When a child fires a pump-action toy, the handle's flat-faced hub, 46 mm across, comes home at speed with about 1.5 J. Something must stop it quietly before it strikes the shell.

Measure from the face of a bulkhead inside the shell, which can back the part. The shell's rear wall is 2 mm thick, its outer face 9.7 mm behind the bulkhead, with a 36.4 mm hole on the pump's axis. A 26 mm rod slides and turns through the middle and must not be rubbed. At rest the hub should stand 12 mm from the bulkhead, so there are 2.3 mm in which to stop. The shell closes round the part in two halves. The yearly need is 50,000, for use indoors and in the garden.

Stopping 1.5 J in 2.3 mm means a mean force of 650 N. A plain ring, 37 mm outside and 29 mm bore, has 415 mm² to take it, a mean of 1.6 MPa. TPE of 85 Shore A should manage that with the 12 mm length shortening by about a fifth; the grade is to be confirmed by test.

The length is simply the distance from bulkhead to resting hub. The outside is 0.6 mm over the hole's size, so the two shell halves grip it without glue or clips. The bore leaves 1.5 mm all round the rod.

With one section throughout, it can be cut from extruded tube, and needs no mould.

CAD program (CadQuery, mm):

```python
"""Bumper. Drawn free; the body's halves grip it. The hub lands on it at the end of the shot: 85 Shore A, it takes 1.5 J before the hub reaches the body"""

import cadquery as cq

BUMPER_D = 37
BUMPER_BORE = 29
BUMPER_L = 12

result = (
    cq.Workplane("YZ")
    .circle(BUMPER_D / 2)
    .circle(BUMPER_BORE / 2)
    .extrude(BUMPER_L)
)
```
